A hollow drive shaft in a robot's forearm is 841 mm long, but the shop's lathe takes only 500. So a 38.1 × 3 steel tube gets a separate end piece at each end, both alike. Distances are from the shaft's end.

- Gear: bore 30, from 4 to 22, with a 6 × 6 × 14 key. The shaft carries 22 N m at peak and runs up to 1,700 rpm.
- Ball bearing 30 × 55 × 9 from 22 to 31.
- Lip seal for a 40 mm shaft from 37 to 44; it may be fitted from either side.
- The tube begins at 75.
- An inner shaft of 17.5 mm turns inside, on a bearing 21 mm across and 5 wide at each end. One is flush with the shaft's end; under the other lies a wave spring 1 mm high, so it stands out by 1.
- Bearings, gear and seal must run true to each other over the full length.
- 800 a year.

C45 can be welded with preheat and hardened locally, and this piece needs both. It is turned from bar, and its keyway is milled.

From the end come a circlip groove, a 30 mm seat shared by gear and bearing, and a shoulder of 34. The seal's track is 40 mm, with a cone on both sides so the lip can come from either. It is induction-hardened; at 1,700 rpm the lip runs at 3.6 m/s.

Behind it a 32 mm spigot enters the tube by 20 mm. The shoulder before it is 36, under the tube's 38.1, so the weld bead stays within the tube's size.

Welding bends a shaft. Seat, track and the bore's 21 mm mouth are therefore ground only after the shaft is welded and straightened, both ends in one holding.

The bore is 19 for the inner shaft, and 21 at the mouth for its bearing. Under the keyway 2 mm of wall remains. The key's side bears about 75 MPa at peak.

The part in OpenSCAD (millimetres):

```openscad
// Pitch stub.

$fn = 96;

// DIN 6885 A, with the depth of its keyway in the shaft
KEY_W = 6;
KEY_H = 6;
KEY_LENGTH = 14;
KEY_SHAFT = 3.5;

CLIP_D = 28.6;
SHAFT_SEAL_D = 40;
PRESS = 0.01;  // on a shaft (k5)
LEAD = 0.3;  // lead-in chamfers
LIP_CONE = [3.5, 1.8];  // DIN 3760: length, and rise

// Steps [diameter, where it ends] from 0 up the axis
SHAFT_D = 30;
OUTSIDE = [[SHAFT_D + PRESS, 31], [34, 33], [SHAFT_SEAL_D, 50], [36, 75], [32, 95]];
INSIDE = [[21, 5], [19, 95]];
GROOVE = [CLIP_D, 2.4, 4];  // diameter, from, to
PITCH_KEY_AT = 13;

function r(step) = step[0] / 2;
function end(step) = step[1];

// The outside (radius, height), with the clip's groove and a cone on each side of the seal's seat
outside = [
    [r(OUTSIDE[0]) - LEAD, 0],
    [r(OUTSIDE[0]), LEAD],
    [r(OUTSIDE[0]), GROOVE[1]],
    [GROOVE[0] / 2, GROOVE[1]],
    [GROOVE[0] / 2, GROOVE[2]],
    [r(OUTSIDE[0]), GROOVE[2]],
    [r(OUTSIDE[0]), end(OUTSIDE[0])],

    [r(OUTSIDE[1]) - LEAD, end(OUTSIDE[0])],
    [r(OUTSIDE[1]), end(OUTSIDE[0]) + LEAD],
    [r(OUTSIDE[1]), end(OUTSIDE[1])],

    [r(OUTSIDE[2]) - LIP_CONE[1], end(OUTSIDE[1])],
    [r(OUTSIDE[2]), end(OUTSIDE[1]) + LIP_CONE[0]],
    [r(OUTSIDE[2]), end(OUTSIDE[2]) - LIP_CONE[0]],
    [r(OUTSIDE[2]) - LIP_CONE[1], end(OUTSIDE[2])],

    [r(OUTSIDE[3]), end(OUTSIDE[2])],
    [r(OUTSIDE[3]), end(OUTSIDE[3]) - LEAD],
    [r(OUTSIDE[3]) - LEAD, end(OUTSIDE[3])],

    [r(OUTSIDE[4]), end(OUTSIDE[3])],
    [r(OUTSIDE[4]), end(OUTSIDE[4]) - LEAD],
    [r(OUTSIDE[4]) - LEAD, end(OUTSIDE[4])],
];

// The bore (radius, height), from the top down
bore = [
    [r(INSIDE[1]) + LEAD, end(INSIDE[1])],
    [r(INSIDE[1]), end(INSIDE[1]) - LEAD],
    [r(INSIDE[1]), end(INSIDE[0]) + LEAD],
    [r(INSIDE[1]) + LEAD, end(INSIDE[0])],

    [r(INSIDE[0]), end(INSIDE[0])],
    [r(INSIDE[0]), LEAD],
    [r(INSIDE[0]) + LEAD, 0],
];

module turned() {
    rotate_extrude()
        polygon(concat(outside, bore));
}

// A keyway on the +x side of a shaft along z
module shaft_keyway(d, z) {
    translate([d / 2 - KEY_SHAFT, 0, z])
        rotate([0, 90, 0])
            linear_extrude(KEY_H)
                hull()
                    for (side = [-1, 1])
                        translate([side * (KEY_LENGTH - KEY_W) / 2, 0])
                            circle(d = KEY_W);
}

difference() {
    turned();
    shaft_keyway(SHAFT_D, PITCH_KEY_AT);
}
```
